This plate forms the end of a welded rocker beam and sits on a steered wheel's slewing gearbox. Positions are from the swivel axis.

- The beam's bottom flange, 300 wide and 30 thick, ends 250 away, bevelled like this plate. It is in tension, about 23 MPa at the joint, so the joint must carry through the full thickness.
- Two upright webs, 15 thick, are welded on top, 122.5 to each side, and run 120 past the axis.
- Below is the gearbox case: 372 outside diameter, bolted by eight M16 on a 336 circle, the first 22.5 degrees off the beam's line. Its contact face reaches inward to 281. Inside it turns the output ring, whose top lies 7 below that face. The case must be centred within 0.2, and its seat flat after welding.
- On top, on the axis, stands a rubber-like buffer of 160 diameter with an M20 stud 22 long.
- Load: 97 kN upward through the gearbox, and a steering torque of 5.4 kN m.
- 80 a year.

The pad continues the tension flange, so it has the same 30 mm thickness and S355. Its straight end is bevelled by 30 degrees from both sides, which with the flange's bevels makes a 60 degree double V with a 2 mm root, for a weld through the full thickness.

Around the axis the plate widens to a disc of 195 radius, 9 beyond the gearbox case. Fillets of 100 lead the force from the 300 wide neck into it.

Welding warps the plate, so the ring's seat is milled afterwards. It is 3 deep and 372.2 across, and its rim centres the case. The eight 17.5 holes are drilled in the same setting. Four 6.6 holes, 83 each way from the axis, hold the welded beam on the mill.

The buffer's M20 thread is cut in the middle, where the full 30 mm remains. This middle stands 3 into the case, 4 clear of the turning ring. The outline is plasma-cut.

CAD program (FreeCAD, mm):

```python
"""Ring pad."""

import FreeCAD as App
import Part
from FreeCAD import Vector
from math import cos, radians, sin, sqrt, tan

CASTOR_X = 550
RING_OD = 372
RING_RACE = 280
RING_PCD = (336, 232)
RING_BOLTS = 8
RING_SEAT, RING_PLAY = 3, 0.2  # the seat is sunk after welding, and its rim centres the gearbox case
ROCKER_BASE_T = 30
ROCKER_W = 300
ROCKER_END_R = 195
ROCKER_SEAM, SEAM_V, SEAM_ROOT = 300, 60, 2  # the double-V butt seam to the flange is welded through and ground flush before the webs go on
SPRING_STUD = (20, 22)
CLEAR = {3: 3.4, 4: 4.5, 5: 5.5, 6: 6.6, 8: 9, 10: 11, 12: 13.5, 16: 17.5, 20: 22, 24: 26}
SIDES = (1, -1)


def corners(x, y):
    return [(i * x, j * y) for i in SIDES for j in SIDES]


def circle_of(pcd, count, start=0):
    return [(pcd / 2 * cos(radians(start + 360 * k / count)), pcd / 2 * sin(radians(start + 360 * k / count))) for k in range(count)]


def holes(spots, d):
    return [Part.makeCylinder(d / 2, ROCKER_BASE_T + 2, Vector(x, y, -1)) for x, y in spots]


OUTER_RING_HOLES = circle_of(RING_PCD[0], RING_BOLTS, 22.5)
PAD_CLAMPS = corners(83, 83)
ROCKER_SEAT = (RING_RACE - 10, RING_OD + RING_PLAY)


def ring_seat(seat, z):
    base = Vector(0, 0, z - RING_SEAT)
    outer = Part.makeCylinder(seat[1] / 2, 2 * RING_SEAT, base)
    return outer.cut(Part.makeCylinder(seat[0] / 2, 2 * RING_SEAT, base))


def weld_bevels(x):
    """Half of a double V, on an end of the rocker's tension flange."""
    height = (ROCKER_BASE_T - SEAM_ROOT) / 2
    depth = height * tan(radians(SEAM_V / 2))
    y = -ROCKER_W / 2 - 1
    bevels = []
    for z, direction in ((0, 1), (ROCKER_BASE_T, -1)):
        points = [Vector(x, y, z), Vector(x + depth, y, z), Vector(x, y, z + direction * height)]
        profile = Part.Face(Part.makePolygon(points + points[:1]))
        bevels.append(profile.extrude(Vector(0, ROCKER_W + 2, 0)))
    return bevels


def ring_pad_outline():
    x, y, r = ROCKER_SEAM - CASTOR_X, ROCKER_W / 2, 100
    # centre of the fillet between the straight side and the round end
    cy = y + r
    cx = -sqrt((ROCKER_END_R + r) ** 2 - cy ** 2)
    k = ROCKER_END_R / (ROCKER_END_R + r)
    centre = Vector(cx, cy, 0)
    on_end = Vector(cx * k, cy * k, 0)
    on_side = Vector(cx, y, 0)
    towards = (on_end - centre) + (on_side - centre)
    towards.normalize()
    middle = centre + towards * r

    def low(p):
        return Vector(p.x, -p.y, 0)

    edges = [
        Part.Arc(low(on_end), Vector(ROCKER_END_R, 0, 0), on_end).toShape(),
        Part.Arc(on_end, middle, on_side).toShape(),
        Part.LineSegment(on_side, Vector(x, y, 0)).toShape(),
        Part.LineSegment(Vector(x, y, 0), Vector(x, -y, 0)).toShape(),
        Part.LineSegment(Vector(x, -y, 0), low(on_side)).toShape(),
        Part.Arc(low(on_side), low(middle), low(on_end)).toShape(),
    ]
    return Part.Face(Part.Wire(edges))


pad = ring_pad_outline().extrude(Vector(0, 0, ROCKER_BASE_T))
pad = pad.cut(weld_bevels(ROCKER_SEAM - CASTOR_X))
pad = pad.cut(ring_seat(ROCKER_SEAT, 0))
pad = pad.cut(holes(OUTER_RING_HOLES, CLEAR[16]))
pad = pad.cut(holes([(0, 0)], SPRING_STUD[0]))
pad = pad.cut(holes(PAD_CLAMPS, CLEAR[6]))

result = pad
Part.show(result)
```
